- Carries a servo motor and lets it move up and down to tension a timing belt, at least 3 mm each way; then it is clamped.
- Datum: the motor's axis and the face that the motor's flange bears on; y points toward the belt.
- Motor: 40 square, 0.76 kg, pilot 30, M4 on a 46 circle at 45°. It has two screws, on one diagonal; which way its leads point may vary.
- Fixed plate: on the same face, with a 44 wide, 50 high window around the motor and M4 threads at x ±26.5, z ±14.
- Pulley: 28 across, from y 7 outward.
- An M6 stud pulls down at x −2.5, y 12.
- Belt pull 80 N upward; peak torque 0.95 N m.
- Room, movement included: x ±33, z −35 to +35, y up to 30.
- 600 a year.

The stud pulls 12 mm in front of the bearing face, so the plate needs a lug there. Plate and lug are milled as one from 6061-T6.

- **Plate:** 62 x 56 x 6. It laps the window by 9 mm at each side, where it is clamped, and stays 1 mm behind the pulley.
- **Slots:** four, 4.5 wide and 6 between centres. With M4 screws that gives 6.5 mm of travel, 3.25 each way.
- **Lug:** 16 wide, 10 high, 18 out, tapped M6 right through. Its top lies 18 below the axis, 4 clear of the pulley.
- **Motor seat:** a 30 mm bore right through, with a 0.5 lead-in. Four M4 threads instead of two let the motor be turned by a quarter, so its leads can leave on another side.

The stud only sets the tension. Once clamped, four M4 share the 80 N, 20 N each; the peak torque adds 0.95/(4·0.030) = 8 N.

The model, in build123d:

```python
"""Motor slide."""

from dataclasses import dataclass
from math import cos, radians, sin
from build123d import *

LEAD_IN = 0.5  # at the mouths of the close bores
G14 = 13.16
MOTOR_X = 2.5
PILOT_D = 30
MOTOR_SCREWS = [(-s * 23 * cos(radians(45)), s * 23 * sin(radians(45))) for s in (-1, 1)]
SLIDE_W, SLIDE_H, SLIDE_T, TAKE_UP = 62, 56, 6, 6
SLIDE_SLOTS = [(x, z) for z in (-14, 14) for x in (-26.5, 26.5)]
LUG_W = 16
LUG_H = 10
LUG_L = 18
STUD_Y = 12
DOWN = (0, 0, -1)
FRONT = (0, -1, 0)
BACK = (0, 1, 0)
BOTH = (-1, 1)
PITCH = {3: 0.5, 4: 0.7, 5: 0.8, 6: 1, G14: 1.337}
CORE = {3: 2.5, 4: 3.3, 5: 4.2, 6: 5, G14: 11.8}
CLEAR = {3: 3.4, 4: 4.5, 5: 5.5, 6: 6.6}


@dataclass
class Holes:
    """Like holes in one face: their mouths, the face's outward normal, size and depth."""
    name: str
    at: list
    up: tuple
    d: float
    depth: float
    kind: str = "drill"  # or tap, ream
    blind: bool = False
    sink: float = 0
    counterbore: tuple = None

    @property
    def pilot(self):
        """Diameter and depth of the drill that goes first."""
        d, more = {"drill": (self.d, 0), "ream": (round(self.d - 0.2, 1), 1), "tap": (CORE.get(self.d), 2 * PITCH.get(self.d, 0))}[self.kind]
        return d, self.depth + more * self.blind

    def places(self, above=0):
        return [Plane(p, z_dir=self.up).offset(above).location for p in self.at]


def tapped(name, at, up, m, depth, blind=True):
    return Holes(name, at, up, m, depth, "tap", blind)


def drill(*groups):
    for holes in groups:
        with Locations(*holes.places()):
            if holes.sink:
                CounterSinkHole(holes.d / 2, holes.sink / 2, holes.depth, 90)
            else:
                Hole(holes.d / 2, holes.depth)
            if holes.counterbore:
                Hole(holes.counterbore[0] / 2, holes.counterbore[1])
            if holes.blind:
                Hole(holes.pilot[0] / 2, holes.pilot[1])


def outline(corners):
    """A face from its corners, (u, v) or (u, v, radius)."""
    with BuildSketch() as sketch:
        Polygon(*[c[:2] for c in corners], align=None)
        for u, v, r in [c for c in corners if len(c) == 3]:
            fillet(sketch.vertices().sort_by_distance((u, v))[0], r)
    face = sketch.face()
    return face if face.normal_at().Z > 0 else -face


def mirrored(half):
    return half + [(-c[0], *c[1:]) for c in reversed(half)]


SLIDE_OUTLINE = mirrored([(SLIDE_W / 2, -SLIDE_H / 2, 3), (SLIDE_W / 2, SLIDE_H / 2, 3)])
LUG_OUTLINE = [(-MOTOR_X + s * LUG_W / 2, z - SLIDE_H / 2) for s, z in ((-1, 0), (1, 0), (1, LUG_H), (-1, LUG_H))]
PILOT_SEAT = Holes("motor pilot", [(0, 0, 0)], FRONT, PILOT_D, SLIDE_T, sink=PILOT_D + 2 * LEAD_IN)  # servo 40 input
MOTOR_TAPS = tapped("motor screws", [(s * x, SLIDE_T, z) for x, z in MOTOR_SCREWS for s in BOTH], BACK, 4, SLIDE_T, False)
STUD_TAP = tapped("tension stud", [(-MOTOR_X, STUD_Y, -SLIDE_H / 2)], DOWN, 6, LUG_H, False)


def slide_slots():
    with BuildSketch() as slots:
        with Locations(*SLIDE_SLOTS):
            SlotCenterToCenter(TAKE_UP, CLEAR[4], rotation=90)
    return slots.faces()


with BuildPart() as slide:
    with BuildSketch(Plane.XZ):
        add(outline(SLIDE_OUTLINE))
        add(slide_slots(), mode=Mode.SUBTRACT)
    extrude(amount=-SLIDE_T)
    with BuildSketch(Plane.XZ):
        add(outline(LUG_OUTLINE))
    extrude(amount=-LUG_L)
    drill(PILOT_SEAT, MOTOR_TAPS, STUD_TAP)

result = slide.part
```
